We need the plate that closes a plastic charging tray from below and passes the lamps' 260 N into a mat of 3 mm wires, 29.5 mm apart. Its mass may be 1.2 kg at most.

From the tray's centre, the opening measures 589 x 434 mm, with a scallop of 36 mm radius about each point (±297.5, ±220). The tray's ribs and bosses end 1.52 mm above its lower edge, and the plate should finish level with that edge. Bosses for 3.5 mm screws are at (±240, ±65), (±240, ±205) and (±130, ±205). A DC socket with an M12 neck goes through at (-275, 177).

The tray is polycarbonate and runs up to 30 K above the room. Spilled water may reach the underside. Make 1,500 a year.

Thickness is settled by the tray: 1.52 mm fills the step and lets ribs and bosses stand on the plate. In steel that would weigh 3 kg. Aluminium 5052-H32 weighs about 1.0 kg and can stay bare where water gets at it.

The outline keeps 0.8 mm clear of the tray's wall all round. Polycarbonate grows more than aluminium, by about 0.4 mm at the outermost screws for 30 K. The twelve screw holes are therefore 4.5 mm for 3.5 mm screws, 0.5 mm of room on each side, so the tray can't bow against the plate.

The socket's hole is 12.2 mm. It leaves more than 5 mm of metal to the corner scallop.

It is a flat blank with round holes, so it is laser cut, holes first while the sheet still holds it. At 1,500 a year a punching tool isn't needed.

CAD program (FreeCAD, mm):

```python
"""Base plate."""

import FreeCAD as App
import Part
from FreeCAD import Vector

WIRE_PITCH = 29.5
TRAY_L = 595
TRAY_W = 440
WALL = 3
SCALLOP_R = 33
CORNER_R = 5
RIB_XS = (-240, -130, 0, 130, 240)
BEAM_Y = 65
BOSS_Y = 205
PLATE_T, PLATE_PLAY = 1.52, 0.8  # base plate
PLATE_SCREWS = [(i * x, j * y) for x, y in ((RIB_XS[-1], BEAM_Y), (RIB_XS[-1], BOSS_Y), (RIB_XS[-2], BOSS_Y)) for i in (-1, 1) for j in (-1, 1)]
SCREW_HOLE = 4.5
SOCKET_AT = (-275, 6 * WIRE_PITCH)
SOCKET_HOLE = 12.2

inset = WALL + PLATE_PLAY

scallops = [
    Part.makeCylinder(SCALLOP_R + inset, PLATE_T, Vector(i * TRAY_L / 2, j * TRAY_W / 2, 0))
    for i in (-1, 1)
    for j in (-1, 1)
]

plate = Part.makeBox(
    TRAY_L - 2 * inset,
    TRAY_W - 2 * inset,
    PLATE_T,
    Vector(inset - TRAY_L / 2, inset - TRAY_W / 2, 0),
).cut(scallops)
upright = [e for e in plate.Edges if e.BoundBox.ZLength > PLATE_T / 2]
plate = plate.makeFillet(CORNER_R, upright)

holes = [Part.makeCylinder(SCREW_HOLE / 2, PLATE_T, Vector(x, y, 0)) for x, y in PLATE_SCREWS]
holes.append(Part.makeCylinder(SOCKET_HOLE / 2, PLATE_T, Vector(*SOCKET_AT, 0)))
plate = plate.cut(holes)

result = plate
Part.show(result)
```
